- Frame of a balance's weighing cell; it fixes the cell's parts relative to each other. 4,000 a year, indoors.
- Datum: pan axis at the base's boss tops; x right, y rearward, z up, in mm.
- Base: three bosses, M4 screws from below at (0, −14), (±28, 57).
- Aluminium flexure block: foot 20 wide, y 54 to 66, z 6. M4 screws from below at (±6, 58.5), 2 mm dowels at (±7.5, 63.5).
- Magnet pot: (0, 87), z 6; 12 mm spigot 1.5 long, M4 screw from below.
- Lever stop: M4 stud at (0, 110).
- M3 screws from above, z 6: hood (±30, 87), lifter stand (±10.5, −53).
- Overload bolt: its 8.5 mm head lands at (0, 0), z 6, with 10.8 − 8.8 = 2 N.
- Solder terminal, 4 x 6: (−35.75, 26), z 38.2.
- Room: x ±44, y −80 to 122.

Block, magnet and stop must keep their places to each other, so one rigid piece carries them all. I die-cast it in A380: it expands nearly as the aluminium block does, and it doesn't draw the magnet's field.

The seats for the cell's screwed parts are pads that end at z 6, so one set-up can face, bore, ream and tap them. The floor is 3 mm thick. With the pads the threads are 6 mm long, more than eight turns of M4; the floor alone would give four.

Only three screws hold it to the base, so a base that isn't quite flat can't twist it. Round the rear a U-shaped wall, 2.5 to 3.5 mm thick, rises 16 mm above the floor and stiffens the part that carries block and magnet. Toward the front it slopes down to the floor.

A bore of 12.05 mm centres the pot, and two reamed holes take the block's dowels. A 10 mm pad under the pan catches the overload bolt. A slim pillar lifts the solder terminal to its height.

The model, in CadQuery:

```python
"""Chassis; the origin lies 19 mm in front of the pan axis and 23 mm below the base's boss tops."""

import math

import cadquery as cq

SIDES = (-1, 1)
CLEAR = {1.6: 1.8, 2.2: 2.5, 3: 3.4, 4: 4.5}
draft = 1.5
short_draft = 3
root_r = 1
pan_y = 19
boss_z = 23  # tops of the base's bosses, on which the chassis sits
chassis_t, pad_z = 3, 29
chassis_half_w, chassis_front, chassis_rear, chassis_wall_z = 39, -54, 138, 42
chassis_spots = [(0, 5), (-28, 76), (28, 76)]
block_w = 20
span_y = 35
fixed_y = 73
block_rear = 85
pivot_y = 45
pivot_z = 62
block_spots = [(s * 6, 77.5) for s in SIDES]
block_pin_spots, block_pin = [(s * 7.5, 82.5) for s in SIDES], (2, 8)
coil_y = 106
pot_d = 36
pot_spigot = (12, 1.5)
band_terminal, pillar = (4, 6, 0.8), (-38.5, -33, 12)
stop_y = 129
hood_screw_x = 30
stand_spots = [(s * 10.5, -34) for s in SIDES]


def outline(corners):
    """A sketch through corners (u, v, radius)."""
    points = [(u, v) for u, v, _ in corners]
    sketch = cq.Sketch().polygon([*points, points[0]])
    for u, v, r in corners:
        corner = cq.selectors.NearestToPointSelector((u, v, 0))
        sketch = sketch.reset().vertices(corner).fillet(r)
    return sketch.reset()


def mirrored(right):
    """The corners of an outline whose right half is given."""
    return right + [(-u, v, r) for u, v, r in reversed(right)]


def patch(u0, u1, v0, v1, r):
    return outline([(u0, v0, r), (u1, v0, r), (u1, v1, r), (u0, v1, r)])


def centred(size, at, r):
    return patch(at[0] - size[0] / 2, at[0] + size[0] / 2, at[1] - size[1] / 2, at[1] + size[1] / 2, r)


def prism(sketch, start, end, taper):
    """Extrudes a sketch from one level to another, narrowing by the taper."""
    return cq.Workplane(origin=(0, 0, start)).placeSketch(sketch).extrude(end - start, taper=taper)


def round_pads(spots, d, start, end, taper):
    """Round pads that narrow upward by the taper."""
    height = end - start
    cone = cq.Solid.makeCone(d / 2, d / 2 - height * math.tan(math.radians(taper)), height)
    return cq.Workplane(origin=(0, 0, start)).pushPoints(spots).eachpoint(lambda loc: cone.moved(loc), True)


def roots(part, z):
    """The edges where walls and bosses stand on the faces of one level."""
    floors = part.faces("|Z").filter(lambda f: abs(f.Center().z - z) < 0.01)
    walls = part.faces().filter(lambda f: f.Center().z - z > 0.01).edges().vals()
    return [edge for edge in floors.edges().vals() if any(edge.isSame(w) for w in walls)]


hood_spots = [(s * hood_screw_x, coil_y) for s in SIDES]
ledge_spot = (0, pan_y)
pillar_top = pivot_z - band_terminal[2]
chassis_m3, chassis_m4 = stand_spots + hood_spots, chassis_spots + [(0, stop_y)]
chassis_clear = block_spots + [(0, coil_y)]

x, floor = chassis_half_w, boss_z + chassis_t
chassis = prism(
    outline(mirrored([(20, chassis_front, 5), (20, -12, 5), (x, 4, 6), (x, chassis_rear, 8)])),
    boss_z, chassis_wall_z, draft,
)

# A U-shaped wall stays, and rises toward the rear
chassis = chassis.cut(
    prism(patch(-x + 3, x - 3, chassis_front - 20, chassis_rear - 3, 5), chassis_wall_z, floor, 2)
)
chassis = chassis.newObject(roots(chassis, floor)).fillet(root_r)
chassis = chassis.cut(
    cq.Workplane("YZ")
    .polyline([
        (chassis_front - 1, floor),
        (10, floor),
        (50, chassis_wall_z + 1),
        (chassis_front - 1, chassis_wall_z + 1),
    ])
    .close()
    .extrude(150, both=True)
)
chassis = chassis.cut(prism(patch(-12, 12, span_y - 5, fixed_y - 6, 4), floor, boss_z, short_draft))

pads = [patch(-block_w / 2 - 1, block_w / 2 + 1, fixed_y - 1, block_rear + 1, 2)]
pads += [centred((8, 20), spot, 2) for spot in stand_spots + hood_spots]
for pad in pads:
    chassis = chassis.union(prism(pad, floor, pad_z, short_draft))
for spots, d in (([(0, coil_y)], pot_d - 8), (chassis_m4, 9), ([ledge_spot], 10)):
    chassis = chassis.union(round_pads(spots, d, floor, pad_z, short_draft))
pad_roots = [
    edge for edge in roots(chassis, floor)
    if abs(edge.Center().x) < x - 4.5 and edge.Center().y < chassis_rear - 4.5
]
chassis = chassis.newObject(pad_roots).fillet(root_r / 2)

chassis = chassis.union(
    prism(patch(*pillar[:2], pivot_y - pillar[2] / 2, pivot_y + pillar[2] / 2, 1.5), floor, pillar_top, draft)
)

for spots, d in ((chassis_m4, 4), (chassis_m3, 3), (chassis_clear, CLEAR[4]), (block_pin_spots, block_pin[0])):
    chassis = chassis.cut(
        cq.Workplane(origin=(0, 0, boss_z)).pushPoints(spots).circle(d / 2).extrude(pad_z - boss_z)
    )
chassis = chassis.cut(
    cq.Workplane(origin=(0, coil_y, pad_z)).circle((pot_spigot[0] + 0.05) / 2).extrude(-pot_spigot[1] - 0.3)
)

result = chassis
```
